A sampling needle is washed by standing in solvent that it pumps out itself. Design the vessel it stands in, which goes up into an existing port from below.

Heights are on the port's axis, with z 0 at the port's seat. The port's bore is 6.00 mm from its lower end at z −22 up to z −9, then 5.8 mm up to z 5. Overflow leaves through a 3 mm cross hole in the port, centred at z −8.5, and must leave nowhere else. The needle is 1 mm thick, comes down on the axis to z −28, and may overrun to z −30. At least 30 mm of it must be wetted.

Below the port there is room for 12 mm diameter, down to z −40. But the port's M10 × 1 nut goes on last, from below and over the vessel, so what hangs out of the port may be no thicker than 8.9 mm. The liquids are water, methanol, acetonitrile and buffer salts. We make 1,000 a year.

The solvents and salts ask for stainless 316, and everything lies on one axis, so the well is turned from bar and drilled.

Its bore is 3 mm and starts at z 3, which is the overflow edge. With the needle at z −28 that wets 31 mm. The full bore ends at z −31, 1 mm below the overrun, and 1.6 mm of metal closes the bottom under the drill point.

The upper pipe is 4 mm outside. It leaves a 0.9 mm ring inside the port, where the overflow runs down. Below it a plug of 6.03 mm, 12 mm long, is pressed into the 6.00 mm bore and seals it without a gasket. The plug ends at z −10, level with the lower edge of the cross hole, so little liquid stays behind. An 8 mm foot stops against the port's end and sets the height, and the port's nut still passes over it.

The model, in FreeCAD:

```python
"""Rinse well. Closed below: the needle fills it with solvent, and stands in it as deep as in a vial. Its origin is that of the rinse port"""

import FreeCAD as App
import Part
from FreeCAD import Vector
from math import radians, tan

LEAD_IN = 0.4
RINSE_TAIL = 22
DIP_BORE, DIP_DEPTH, DIP_PIPE, DIP_WEIR, DIP_PLUG, DIP_FOOT = 3, 34, 4, 3, (6.03, 12), (8, 11.5)  # the rinse well


def point_of(d):
    """The length of a twist drill's point."""
    return d / 2 / tan(radians(59))


def blind(mouth, d, depth):
    """A blind hole down from z = mouth; it ends in the drill's point."""
    bore = Part.makeCylinder(d / 2, depth, Vector(0, 0, mouth - depth))
    point = Part.makeCone(0, d / 2, point_of(d), Vector(0, 0, mouth - depth - point_of(d)))
    return bore.fuse(point)


(plug_d, plug_l), (foot_d, foot_l), shoulder = DIP_PLUG, DIP_FOOT, -RINSE_TAIL
plug_top = shoulder + plug_l

foot = Part.makeCylinder(foot_d / 2, foot_l, Vector(0, 0, shoulder - foot_l))
plug = Part.makeCylinder(plug_d / 2, plug_l - LEAD_IN, Vector(0, 0, shoulder))
lead_in = Part.makeCone(plug_d / 2, plug_d / 2 - LEAD_IN, LEAD_IN, Vector(0, 0, plug_top - LEAD_IN))
pipe = Part.makeCylinder(DIP_PIPE / 2, DIP_WEIR - plug_top, Vector(0, 0, plug_top))

part = foot.multiFuse([plug, lead_in, pipe]).removeSplitter()
part = part.cut(blind(DIP_WEIR, DIP_BORE, DIP_DEPTH))

result = part.removeSplitter()
Part.show(result)
```
